Inside a gel-filled power module, this link carries a thyristor's current from the top of the chip down to a copper island beside it.

Datum: chip centre; z = 0 at the top of the solder on the island.
- Start: a 10 mm square plate with a 4 mm centre hole, its solder reaching z = 2.07 mm. A gate wire rises through the hole.
- End: the island, x = 13.6 to 22.6 mm, y = ±6.5 mm. A terminal's foot takes it from x = 18.4 mm.
- Other pole, to be kept 1 mm away: an island under the chip that ends at x = 11.6 mm, and a strip that fills y = 1.3 to 6.3 mm beyond x = 7.3 mm.
- Current: 126 A rms, at 18 A/mm² or less.
- Both ends are soft-soldered.
- 50,000 a year.

The other pole's strip leaves only the lower half of the width, so the link starts as a 10 mm square over the plate and narrows to an arm from y = -6.3 to 0.2 mm. That keeps 1.1 mm to the strip. At 6.5 mm wide, the arm needs 1.21 mm of thickness: 7.9 mm², or 16 A/mm².

Copper strip is pierced, cut and bent in a progressive die. A 45° step brings the arm down 2.07 mm. It starts late enough that the underside passes the first island's edge at about 1.2 mm.

The foot ends at x = 17.8 mm, just short of the terminal, with about 3.6 × 6.5 mm lying flat in the solder. A 4 mm hole repeats the one in the plate and leaves the gate free.

The model, in CadQuery:

```python
"""Cathode bridge."""

from math import radians, tan
import cadquery as cq

BASE_T = 3.04
SOLDER = 0.1  # each soldered joint is drawn as the gap that its solder fills
CERAMIC_W = 15
CERAMIC_T = 0.63
FOIL_T = 0.3
MARGIN = 1
FOIL_Y = CERAMIC_W / 2 - MARGIN
FOIL_Z = BASE_T + SOLDER
CERAMIC_Z = FOIL_Z + FOIL_T
ISLAND_Z = CERAMIC_Z + CERAMIC_T
STACK_Z = ISLAND_Z + FOIL_T + SOLDER
SPACER_T = 0.46
CHIP_T = 0.4
PLATE_A = 10
PLATE_T = 0.91
GATE_HOLE = 4
CHIP_Z = STACK_Z + SPACER_T + SOLDER
PLATE_Z = CHIP_Z + CHIP_T + SOLDER
BRIDGE_T = 1.21
BRIDGE_ANGLE = 45
BRIDGE_FOOT = 4.3
BRIDGE_REACH = 17.8
BRIDGE_RISE = PLATE_Z + PLATE_T + SOLDER - STACK_Z
FOOT_Y = (-6.3, 0.2)
BEND_R = 1.1


def bridge_outline(reach, arm):
    half = PLATE_A / 2
    return [(-half, -half), (0, -half), (half / 2, arm[0]), (reach, arm[0]), (reach, arm[1]), (half, arm[1]), (half, half), (-half, half)]


def edge_at(x, z):
    """Selector of the bend edge that crosses the XZ plane at a point."""
    return cq.selectors.NearestToPointSelector((x, 0, z))


reach = BRIDGE_REACH
arm = FOOT_Y

top, heel = BRIDGE_RISE + BRIDGE_T, reach - BRIDGE_FOOT
knee = heel - BRIDGE_RISE / tan(radians(BRIDGE_ANGLE))
miter = BRIDGE_T / 2 * tan(radians(BRIDGE_ANGLE / 2))

strip = (
    cq.Workplane("XZ")
    .polyline([
        (-PLATE_A / 2, BRIDGE_RISE),
        (knee - miter, BRIDGE_RISE),
        (heel - miter, 0),
        (reach, 0),
        (reach, BRIDGE_T),
        (heel + miter, BRIDGE_T),
        (knee + miter, top),
        (-PLATE_A / 2, top),
    ])
    .close()
    .extrude(FOIL_Y, both=True)
    .edges("|Y")
    .edges(edge_at(knee - miter, BRIDGE_RISE) + edge_at(heel + miter, BRIDGE_T))
    .fillet(BEND_R)
    .edges("|Y")
    .edges(edge_at(knee + miter, top) + edge_at(heel - miter, 0))
    .fillet(BEND_R + BRIDGE_T)
)

outline = (
    cq.Workplane("XY")
    .polyline(bridge_outline(reach, arm))
    .close()
    .moveTo(0, 0)
    .circle(GATE_HOLE / 2)
    .extrude(2 * top)
)

result = strip.intersect(outline)
```
